- Purpose: free a glass flask that has stuck on its ground cone, and carry the wire clip that retains it. The ring turns with the flask at up to 250 rpm.
- Datum: the plane of the flask's rim, on the axis. "Behind" is toward the drive.
- Drive: a male M42 × 1.5 thread, from a shoulder 28 mm behind to its end 12 mm behind.
- Glass cone: its largest part, 29.2 mm across, reaches 6 mm behind the rim.
- Flask: rim 39 mm across and 4 mm thick, then a neck of 34.8 mm.
- Clip: 1.6 mm wire, pivoted on a cross axis 21 mm behind. Its arms are 54 mm apart there. Closed, it crosses the neck 18.2 mm off the axis, 4.8 mm in front.
- The clip must be able to draw the flask 2 mm back.
- Load: about 40 N along the axis, from 300 N mm by hand.
- Hot vapour and solvent splashes.
- Yearly need: 800.

A hand thread near a hot bath suits glass-filled PBT, which bears heat and solvent splashes and moulds the thread in one shot.

Inside is a 3 mm thick web with a 30.6 mm bore. It passes the 29.2 mm cone but catches the flat of the flask's rim over a band about 3 mm wide. At rest it stands 1.5 mm behind the rim, so one turn brings it into contact and the next pushes the flask off.

The ring's rear end stops 2 mm short of the drive's shoulder. That spare thread lets the user screw it back and pull the flask snug through the clip.

In front of the web a collar with a 40.4 mm bore surrounds the rim. One side of it is cut away 17.3 mm from the axis, so that the wire can swing in on the rim's far side. Two 1.7 mm cross holes hold the wire's ends. The outside tapers from 48.6 to 46 mm, inside the clip's arms and with draft for the mould.

The part in FreeCAD (millimetres):

```python
"""Push-off ring. z runs along the axis, away from the drive; the plane of the flask's rim is at z = 52."""

import math

import FreeCAD as App
import Part
from FreeCAD import Vector

RING_THREAD = 42
RING_Z = 26
CLIP_Z = 31
CLIP_RISE = 18.2
CLIP_WIRE = 1.6
CONE_Z = 52
X = Vector(1, 0, 0)


def prism(points, way):
    """A closed polygon, extruded."""
    return Part.Face(Part.makePolygon(points + points[:1])).extrude(way)


def spun(profile):
    """A closed profile of (r, z), revolved about z."""
    points = [Vector(x, 0, z) for x, z in profile]
    face = Part.Face(Part.makePolygon(points + points[:1]))
    return face.revolve(Vector(0, 0, 0), Vector(0, 0, 1), 360)


r, face = RING_THREAD / 2, CONE_Z - 1.5
ring = spun([(r, RING_Z), (24.3, RING_Z), (23, 63), (20.4, 63), (20.2, face), (15.3, face), (15.3, face - 3), (r, face - 3)])

# Round the outer top edge
rim = [e for e in ring.Edges if isinstance(e.Curve, Part.Circle) and abs(e.Curve.Radius - 23) < 1e-4]
ring = ring.makeFillet(1, rim)

# Opening in the wall, with 1 degree of draft
y = CLIP_RISE - 0.9
draft = (64 - face) * math.tan(math.radians(1))
opening = prism([Vector(-25, y, 64), Vector(-25, 30, 64), Vector(-25, 30, face), Vector(-25, y + draft, face)], X * 50)

# Clip holes
CLIP_HOLES = [
    Part.makeCylinder((CLIP_WIRE + 0.1) / 2, 25 - (r - 1), Vector(s * (r - 1), 0, CLIP_Z), X * s)
    for s in (-1, 1)
]

result = ring.cut(opening).cut(CLIP_HOLES).removeSplitter()
Part.show(result)
```
